In a robot's wrist, a flat reducer has to be held against the inside of a fork cheek. This part goes between the two and encloses the reducer.

Distances run outward from the wrist centre, along the pitch axis.
- The turning wrist body ends at 12 mm.
- The reducer's case is 54 mm across and lies from 12.7 to 29 mm. Behind it stands a boss of 20 mm, to 31.5. Its back has four M3 threads on a 47 mm circle.
- The cheek's inner face is at 31 mm. It is 5 mm thick, with a 34 mm bore and holes matching those threads.
- Torque in an emergency stop: 26 N m.
- It is in plain view, on a wrist no wider than 62 mm.
- Make 1,200 a year.

Only 2 mm separate the reducer's back from the cheek, so the hub is a thin-floored cup. The floor is clamped between two solid faces and does not bend; 2 mm is enough. The screws run from outside the cheek through four 3.4 mm holes into the reducer, and one set holds all three parts. At 26 N m each carries 26 / 0.0235 / 4 = 277 N across, which clamping friction takes.

A 54 mm bore centres the reducer, and a 33.96 mm pilot, 3 mm long, centres the hub in the cheek. A 21 mm hole clears the reducer's boss.

Outside it is 60 mm across, a wall of 3 mm, and ends at 12.5 mm, so the case is hidden and 0.5 mm remains to the turning wrist.

All of this is round, so it is turned from 6061-T6 bar, then drilled and painted on the outside. The bore, the pilot and both faces of the floor are masked: paint would fill the pilot's 0.04 mm of play, and creep under the screws' load. A dot on the rim marks the joint's zero.

The part in CadQuery (millimetres):

```python
"""Pitch hub."""

import cadquery as cq

LEAD_IN = 0.5
PILOT_PLAY = 0.04
DOT, DOT_DEPTH = 2, 1  # zero marks: the dots on two links stand side by side when their joint is at 0
CLEAR = {2.5: 2.9, 3: 3.4, 4: 4.5, 5: 5.5, 6: 6.6}

FLAT_D = 54
FLAT_LENGTH = 19.5
FLAT_BOSS = 20
FLAT_REGISTER = 2.5
FLAT_MOUNT_D = 47

WRIST_FORK = 31
HUB_PILOT = 34
WRIST_D = 60
WRIST_HALF = 12
J5_OUT = WRIST_HALF - FLAT_REGISTER
J5_SEAT_Y = J5_OUT + FLAT_LENGTH
HUB_FACE = WRIST_HALF + 0.5

# outside, with the pilot on top
hub = (
    cq.Workplane("XY", origin=(0, 0, HUB_FACE))
    .circle(WRIST_D / 2)
    .extrude(WRIST_FORK - HUB_FACE)
    .faces("<Z or >Z")
    .edges()
    .chamfer(0.3)
    .faces(">Z")
    .workplane(origin=(0, 0, 0))
    .circle((HUB_PILOT - PILOT_PLAY) / 2)
    .extrude(3)
    .faces(">Z")
    .edges()
    .chamfer(LEAD_IN)
)

# seat from below, with its lead-in
hub = (
    hub.faces("<Z")
    .workplane(origin=(0, 0, 0))
    .hole(FLAT_D, J5_SEAT_Y - HUB_FACE)
    .faces("<Z")
    .edges(cq.selectors.RadiusNthSelector(0))
    .chamfer(LEAD_IN)
)

# boss clearance and mounting holes
hub = (
    hub.faces(">Z")
    .workplane(origin=(0, 0, 0))
    .hole(FLAT_BOSS + 1)
    .faces(">Z")
    .workplane(origin=(0, 0, 0))
    .polarArray(FLAT_MOUNT_D / 2, 45, 360, 4)
    .hole(CLEAR[3])
)

# zero mark
mark = (
    cq.Workplane("YZ", origin=(-WRIST_D / 2, 0, HUB_FACE + 3))
    .circle(DOT / 2)
    .extrude(DOT_DEPTH)
)

result = hub.cut(mark)
```
